- Guides a 24 mm torch cable down through a robot's hollow wrist, so that it does not rub on the gear turning round it.
- Datum: the milled top of the wrist housing, on the turning axis.
- Housing: 62 mm bore; a seal fills it from 7 mm below the datum. Two M3 threads lie at x ±34.5 mm.
- A wall of the housing stands up at y 32.5 mm.
- The turning gear has a 45 mm bore, from 4.5 to 42 mm below the datum; the tool flange's 45 mm bore follows.
- The cable slides, bends and twists in the mouth all day; no other load.
- Below 80 °C, some dust.
- 300 robots a year, one in each.

The cable's jacket must outlast this piece's edge, so I want a smooth, slippery material that needs no oil. Acetal does that, and turns cleanly from rod.

The tube is 44 mm outside, 0.5 mm clear of the turning bore all round, and has a 2 mm wall. That leaves 40 mm for the cable, or 8 mm a side, so it can lean over as the wrist bends. It reaches 46 mm down, past the end of the gear, and the mouth is bevelled by 2.5 mm.

A 61.8 mm step, 4 mm deep, centres it in the housing and stays above the seal. The collar is 76 mm across to reach the two screws, and 3 mm thick. One side is cut flat at 31.5 mm to clear the wall.

The part in CadQuery (millimetres):

```python
"""Wrist sleeve."""

import cadquery as cq

LEAD = 0.6  # lead-in chamfer
CLEAR = 3.4

LIP_SEAL = (50, 62, 5)
COLLAR_R, COLLAR_FLAT, COLLAR_THICK, COLLAR_SCREWS = 38, 31.5, 3, [(-34.5, 0), (34.5, 0)]
SEAL_R = LIP_SEAL[1] / 2 - 0.1
SLEEVE = [
    (20, -46),
    (22 - LEAD, -46),
    (22, -46 + LEAD),
    (22, -4),
    (SEAL_R - LEAD, -4),
    (SEAL_R, -4 + LEAD),
    (SEAL_R, 0),
    (COLLAR_R, 0),
    (COLLAR_R, COLLAR_THICK - 0.5),
    (COLLAR_R - 0.5, COLLAR_THICK),
    (20 + 2.5, COLLAR_THICK),
    (20, COLLAR_THICK - 2.5),
]
SLEEVE_FLAT = cq.Workplane("XY", origin=(0, COLLAR_FLAT, -0.5)).box(
    44, COLLAR_R + 2 - COLLAR_FLAT, COLLAR_THICK + 1, centered=(True, False, False)
)

result = (
    cq.Workplane("XZ")
    .polyline(SLEEVE)
    .close()
    .revolve(360, (0, 0), (0, 1))
    .cut(SLEEVE_FLAT)
    .faces(">Z")
    .workplane(origin=(0, 0, 0))
    .pushPoints(COLLAR_SCREWS)
    .hole(CLEAR)
)
```
